Three swinging mower blades need a carrier that turns at 2,900 rpm with up to 0.5 N m, in wet grass and among stones. From the blades' underside on the axis, the motor hub offers a flat face 39 mm across at 12 mm height, with a 14 mm pilot 3 mm long below it, three M4 threads on a 14 mm radius at 90°, 210° and 330°, and a central bolt whose head hangs down to 4.9 mm. The blades pivot at the same angles on a 95 mm radius, on M4 shoulder screws that seat at 1.2 mm, reach up to 9.2 mm and pull outward with 24 N each; a fixed shield lies at 23 mm out to 98 mm radius and falls to 15 mm at 120 mm. We build 20,000 mowers a year.

Spinning itself asks little: at the rim the hoop stress is about 1,360 x 304² x 0.103² = 1.3 MPa. Stones decide, so I take PA6 with 30 % glass and a wall of 3.5 mm.

The underside lies at 1.2 mm, level with the seats of the blade screws. In the middle the disc rises to the hub's face, and this dish hides the bolt and screw heads, which end at least 3.7 mm above the underside, out of the grass. A 14.2 mm bore centres it on the pilot.

Plastic threads would not last through blade changes. Each pivot therefore has a 12 mm boss with a 5.6 mm hole for a heat-set M4 insert, closed on top by 2 mm. A rim 8 mm high and six ribs stiffen the flat part; the ribs stand 30° from the blades. Everything repeats three times round the axis, so the disc is balanced by its shape.

The part in build123d (millimetres):

```python
"""Disc."""

import math
from build123d import *

def both(*spots):
    """The spots on the right, then their mirror images on the left."""
    return [*spots, *((-x, *rest) for x, *rest in reversed(spots) if x)]


DRAFT = 1.0
WALL = 3.0
INSIDE = -1
DISC_R = 103
BLADE_R = 95
BLADES = (90, 210, 330)
INSERT_HOLE = 5.6  # of an M4 heat-set insert
HUB_SCREW_R = 14
HUB_Z = 12
DISC_Z = 1.2


def lean(height, degrees=DRAFT):
    """How far a drafted wall moves over that height."""
    return height * math.tan(math.radians(degrees))


def polar(radius, degrees, centre=(0, 0)):
    return centre[0] + radius * math.cos(math.radians(degrees)), centre[1] + radius * math.sin(math.radians(degrees))


def polygon(points, plane=Plane.XY, radius=0):
    face = Face(Wire.make_polygon([plane.from_local_coords((*p, 0)) for p in points]))
    return face.fillet_2d(radius, face.vertices()) if radius else face


def rounded(body, kind, radius, where=lambda box: True, least=40):
    """The body with its corners of least degrees and more rounded: the inner ones if kind is INSIDE, the outer ones if it is 1; where picks them by their boxes."""
    body, sides, chosen = body.solid(), {}, []
    for face in body.faces():
        for edge in face.edges():
            sides.setdefault(edge, []).append((edge, face))
    for (edge, face), (_, other) in (two for edge, two in sides.items() if len(two) == 2 and where(edge.bounding_box())):
        a, b = face.normal_at(edge @ 0.5), other.normal_at(edge @ 0.5)
        if a.get_angle(b) > least and kind * a.cross(b).dot(edge % 0.5) > 0:
            chosen.append(edge)
    return body.fillet(radius, chosen)


def turned(profile, at=(0, 0, 0)):
    """An outline of (radius, z) revolved about the upright through at."""
    return Solid.revolve(polygon(profile, Plane.XZ), 360, Axis.Z).translate((*at, 0)[:3])


def peg(at, d, z0, z1, draft=DRAFT):
    """A round stub or core pin, d across at z0, that narrows toward z1."""
    return turned([(0, z0), (d / 2, z0), (d / 2 - lean(abs(z1 - z0), draft), z1), (0, z1)], at[:2])


def pad(at, w, l, z0, z1, r=1.0, draft=DRAFT):
    """A block with round corners, w by l at z0, that narrows toward z1."""
    less = lean(abs(z1 - z0), draft)
    faces = [polygon(both((w / 2 - k, -l / 2 + k), (w / 2 - k, l / 2 - k)), Plane(origin=(*at[:2], z)), r and max(r - k, 0.3)) for z, k in ((z0, 0), (z1, less))]
    return Solid.make_loft([f.outer_wire() for f in faces], True)


def rod(start, way, d, length):
    return Solid.make_cylinder(d / 2, length, Plane(origin=start, z_dir=way))


def bore(at, d, z0, z1):
    return rod((*at[:2], z0), (0, 0, 1), d, z1 - z0)


def rib(a, b, z0, z1, thick=2.0):
    """A rib from a to b that thins toward z1."""
    return pad((0, 0), math.dist(a, b), thick, z0, z1, 0, 0.6).rotate(Axis.Z, math.degrees(math.atan2(b[1] - a[1], b[0] - a[0]))).translate(((a[0] + b[0]) / 2, (a[1] + b[1]) / 2, 0))


with BuildPart() as disc:
    dish = turned([(7.1, HUB_Z - 3.5), (20.5, HUB_Z - 3.5), (24.5, DISC_Z), (DISC_R, DISC_Z), (DISC_R - 0.2, DISC_Z + 8), (DISC_R - 2.7, DISC_Z + 8), (DISC_R - 3, DISC_Z + 3.5), (26.6, DISC_Z + 3.5), (22.6, HUB_Z), (7.1, HUB_Z)])
    add(rounded(dish, INSIDE, WALL / 2))
    add([peg(polar(BLADE_R, a), 12, DISC_Z + 2, DISC_Z + 11) for a in BLADES])
    add([rib(polar(50, a), polar(DISC_R - 2, a), DISC_Z + 3, DISC_Z + 7.5, 2.2) for a in range(0, 360, 60)])
    add([bore(polar(BLADE_R, a), INSERT_HOLE, 0, DISC_Z + 9) for a in BLADES] + [bore(polar(HUB_SCREW_R, a), 4.5, 0, 20) for a in BLADES], mode=Mode.SUBTRACT)

result = disc.part
```
